- Keeps the lock side of a tall sheet-steel door straight, so that its sponge seal is pressed evenly.
- Datum: height z above the floor; depth from the door's back.
- It stands against the inside of a 2.3 mm return, 25 mm deep, which is straight from z = 326 to 1,796.
- Two cam locks at z = 683 and 1,465. Where this part stands, each cam sweeps from 11 mm below its axis to 40 above, up to 11.3 mm deep. To fit a cam, it is lifted 5.2 mm deeper and slid across.
- The seals bend the edge with about 20 N m at the lower lock.
- Dry, closed bay. 100 doors a year.

The edge needs stiffness in depth, so I set a flat bar on edge: 6.35 mm S235 plate, laser-cut 25 mm deep to match the return. Its second moment is 6.35 x 25³ / 12 = 8,270 mm⁴, nearly three times the return's own 2,970. It is 1,470 mm long and so backs the whole straight without needing a bend.

The cams have to pass. At each lock a notch runs from 14 mm below the axis to 44 above, which clears the sweep by 3 to 4 mm. It is 17 mm deep, because a cam being fitted reaches 16.5. The strip of 8 mm that is left works as a chord, 22 mm from the door sheet: 20,000 / 22 / (8 x 6.35) = 18 MPa. The notches' inner corners have a radius of 3.

The model, in CadQuery:

```python
"""Door edge bar. It backs the return on the locks' side from bend to bend, and carries the door's foot below the lower lock; bar and return are stitch-welded along their free edges.
Its x is the height z above the floor, and its y the depth from the door's back."""

import cadquery as cq

PLATE = 6.35
SLAB = 15.88
CAB_H = 2090
CAB_Z = SLAB + CAB_H / 2
BAY = (690, 1790, 160, 50)
DOOR_GAP = 2
DOOR_H = BAY[1] - 2 * (BAY[3] + DOOR_GAP)
DOOR_R = BAY[2] - BAY[3] - DOOR_GAP
DOOR_BAND_DEEP = 25
CAM_NOTCH = ((-14, 44), 17)
LOCK_Z = (683, 1465)

(low, high), deep = CAM_NOTCH
notches = (
    cq.Workplane("XY")
    .pushPoints([(z + (low + high) / 2, 0) for z in LOCK_Z])
    .rect(high - low, 2 * deep)
    .extrude(PLATE)
    .edges("|Z")
    .fillet(3)
)
bar = (
    cq.Workplane("XY", origin=(CAB_Z, 0, 0))
    .box(DOOR_H - 2 * DOOR_R, DOOR_BAND_DEEP, PLATE, centered=(True, False, False))
    .cut(notches)
)

result = bar
```
